On a handheld welder a blower of about 1.2 kg lies on top of the plastic body. Its nose is bolted down elsewhere; this part supports its rear and takes its wires into the body. 1,000 a year.

Datum: the body's top on its middle line, under the blower's axis, at its two fixing screws; s runs forward along the axis.
- The axis lies 41.3 mm above the top, parallel to it. The blower is about Ø60 here and flares to Ø86 between s = 9 and 22.
- Two M3 screws at s = 0, 7 mm to either side, go up into nuts inside the blower.
- Wires leave the blower on the middle line, through holes at s = -6 and -0.5.
- The body's two halves meet on the middle plane and close round an opening 22.8 long and 24.4 wide. The wall is 2.5 thick, and its top and underside both fall 2° to each side.
- From s = 19 forward the top is hollowed for the blower's Ø86 part, which dips 1.7 mm into it.
- No tool reaches the part once the body is shut.

Since the body closes from both sides, the saddle needs no screws into it. A neck of 22 x 24 mm fills the opening, and a flange of 26 x 30 mm below is caught behind the wall. The flange starts 3.3 mm down, which clears the wall's falling underside.

Above the skin the saddle is 42 mm wide and 37 long, hollowed to the blower's own shape, flare included, so the blower can't rock in it. Its flat underside rests on the top's middle line and stands 0.7 mm off the falling skin at its sides. It could roll about 1° there before the flange meets the wall; the bolted nose holds the blower against that. The neck is hollow. The screws go in from below; their heads bear 8 mm above the skin, with about 4 mm of plastic between head and blower. A slot 6.6 mm wide between them passes the wires.

I mould it in glass-filled, flame-retardant PA6. A solid block would sink and warp, so pockets open toward the blower leave walls of 2 to 3 mm round the hollow and along the outside, over a 2.5 mm floor. In the opening itself the neck's side walls are 1.5 mm and its end walls 2 mm.

The part in CadQuery (millimetres):

```python
"""Blower saddle. Cradles the blower; its hollow neck, shut in by the shells, passes the wires.

The origin lies on the blower's axis at its rear end; z points forward along the axis and y up.
The brief's datum is at (0, -41.3, 75).
"""

from math import cos, radians, tan
import cadquery as cq

WALL = 2.5
SLOPE = 14  # of the shell's top and the blower
PANEL_SLOPE = 8
CREST_X, CREST_Z = 194.5, 116.5


def top_line(x):
    """The point of the body's top at station x."""
    return x, CREST_Z - abs(x - CREST_X) * tan(radians(SLOPE if x > CREST_X else PANEL_SLOPE))


BLOWER_REAR = (301, 132.5)
CAN_D = 59
DRUM_D = 86
SHOULDER_S = 84
DRUM_S = 97
DRUM_SEAM_S = 129
SADDLE_S, SADDLE_END_S, SADDLE_LENGTH, SADDLE_WIDTH, SADDLE_RAKE = 75, 94, 37, 42, 42
SADDLE_SEAT = 8

BLOWER_HEIGHT = (BLOWER_REAR[1] - top_line(BLOWER_REAR[0])[1]) * cos(radians(SLOPE))  # of its axis over the shell


def pad(size, radius, z0, z1, on, place=(0, 0), draft=0):
    """A rounded rectangle at place (x, y), extruded from z0 to z1."""
    sketch = cq.Sketch().rect(*size).vertices().fillet(radius)
    return cq.Workplane(on).workplane(offset=z0).center(*place).placeSketch(sketch).extrude(z1 - z0, taper=draft)


SADDLE_SCREWS = [(x, SADDLE_S) for x in (-7, 7)]


def blower_form():
    """A can that flares to the drum."""
    root = (CAN_D / 2 + 0.5, SHOULDER_S)
    edge = (DRUM_D / 2 - 0.5, DRUM_S)
    corners = [(0, -5), (CAN_D / 2 - 1, -5), root, edge, (DRUM_D / 2, DRUM_SEAM_S), (0, DRUM_SEAM_S)]
    profile = (
        cq.Sketch()
        .polygon([*corners, corners[0]])
        .vertices(cq.selectors.NearestToPointSelector((*root, 0)))
        .fillet(14)
        .reset()
        .vertices(cq.selectors.NearestToPointSelector((*edge, 0)))
        .fillet(3.5)
        .reset()
    )
    return cq.Workplane("XZ").placeSketch(profile).revolve(360, (0, 0, 0), (0, 1, 0))


floor = -BLOWER_HEIGHT
on = cq.Plane(origin=(0, floor, SADDLE_S), xDir=(1, 0, 0), normal=(0, 1, 0))

part = (
    pad((SADDLE_WIDTH, SADDLE_LENGTH), 6, 0, 24, on, (0, SADDLE_S - SADDLE_END_S + SADDLE_LENGTH / 2), draft=2)
    .union(pad((24, 22), 2, -4, 0, on))
    .union(pad((30, 26), 2, -6, -3.3, on))
    .cut(pad((6.6, 17), 2, -6, 24, on, draft=1))
    .cut(pad((21, 18), 2, -6, SADDLE_SEAT, on, draft=1))
)

pocket = [(1.2, 11.3), (10.5, 11.3), (12.8, 9), (12.8, -9), (10.5, -11.3), (1.2, -11.3), (1.2, -16), (15.5, -16), (18, -13.5), (18, 12.2), (15, 15.2), (1.2, 15.2)]
pocket_sketch = cq.Sketch().polygon([*pocket, pocket[0]]).vertices().fillet(0.8)
hollow = cq.Workplane(on).workplane(offset=WALL).placeSketch(pocket_sketch).extrude(24, taper=-1.5)
part = part.cut(hollow).cut(hollow.mirror("YZ"))

part = part.cut(blower_form())

rake = cq.Plane(origin=(0, floor, SADDLE_END_S), xDir=(1, 0, 0), normal=(0, tan(radians(SADDLE_RAKE)), 1))
part = part.cut(cq.Workplane(rake).workplane(offset=3).rect(200, 200).extrude(100))

screws = cq.Workplane("XZ", origin=(0, floor, 0)).pushPoints(SADDLE_SCREWS).circle(3.4 / 2).extrude(-24)
result = part.cut(screws)
```
